Two voltage regulators in TO-220 cases lie flat, side by side, on a power supply board. They need one common cooler between them and the board.

- Datum: the point midway between the regulators' screw holes, which are 32 mm apart along x. M3 screws pass through tab, cooler and board.
- Each case is 10 mm wide and reaches from 12.8 mm in front of its hole to 2.8 mm behind it. The leads enter the board 16.7 mm in front of the hole and must stay clear.
- Both tabs are at ground potential.
- Together the regulators lose up to 4 W. In still air of 50 °C, the tabs may reach 110 °C.
- Room: 70 mm along x and 60 mm above the board.
- A screwdriver reaches the screws from above.
- Yearly need: 500.

Sixty kelvin at 4 W allows 15 K/W. A plain channel bent from 1.5 mm aluminium can do that, so there is no need for a finned extrusion.

The floor lies on the board, and two walls rise 40 mm at its ends, 60 mm apart over their outsides. Air rises freely along both faces of each wall. Walls and floor top offer about 56 cm²; at 14 W/m²K that is 13 K/W, or some 52 K at 4 W. This is to be tested on the board. Black anodising helps the walls radiate.

The channel is 26 mm wide. That backs each regulator over its whole length and ends 3.4 mm short of the leads. The two 3.4 mm holes are 32 mm apart, well inside the walls, so a screwdriver goes straight down. As both tabs are at ground, they bolt on with thermal compound and no insulators.

The model, in build123d:

```python
"""Heat sink."""

from build123d import *

M3_CLEAR = 3.4
SINK_W = 60
SINK_L = 26
SINK_H = 40
SINK_T = 1.5
REGULATOR_SPAN = 32
ON = (Align.CENTER, Align.CENTER, Align.MIN)


def flange(heading, reach, width, height, t, up=True, radius=None):
    """A square bend and its leg on a sheet that lies on z = 0; reach and height are outside sizes."""
    inner = radius or t
    outer = inner + t
    with BuildPart() as bent:
        with BuildSketch(Plane.XZ):
            with Locations((reach - outer, outer)):
                Circle(outer)
                Circle(inner, mode=Mode.SUBTRACT)
                Rectangle(outer, outer, align=(Align.MIN, Align.MAX), mode=Mode.INTERSECT)
            with Locations((reach, outer)):
                Rectangle(t, height - outer, align=(Align.MAX, Align.MIN))
        extrude(amount=width / 2, both=True)
    return Rot(0, 0, heading) * (Pos() if up else Pos(0, 0, t) * Rot(180, 0, 0)) * bent.part


with BuildPart() as sink:
    Box(SINK_W - 4 * SINK_T, SINK_L, SINK_T, align=ON)
    with GridLocations(REGULATOR_SPAN, 0, 2, 1):
        Hole(M3_CLEAR / 2)
    add([flange(heading, SINK_W / 2, SINK_L, SINK_H, SINK_T) for heading in (0, 180)])

result = sink.part
```
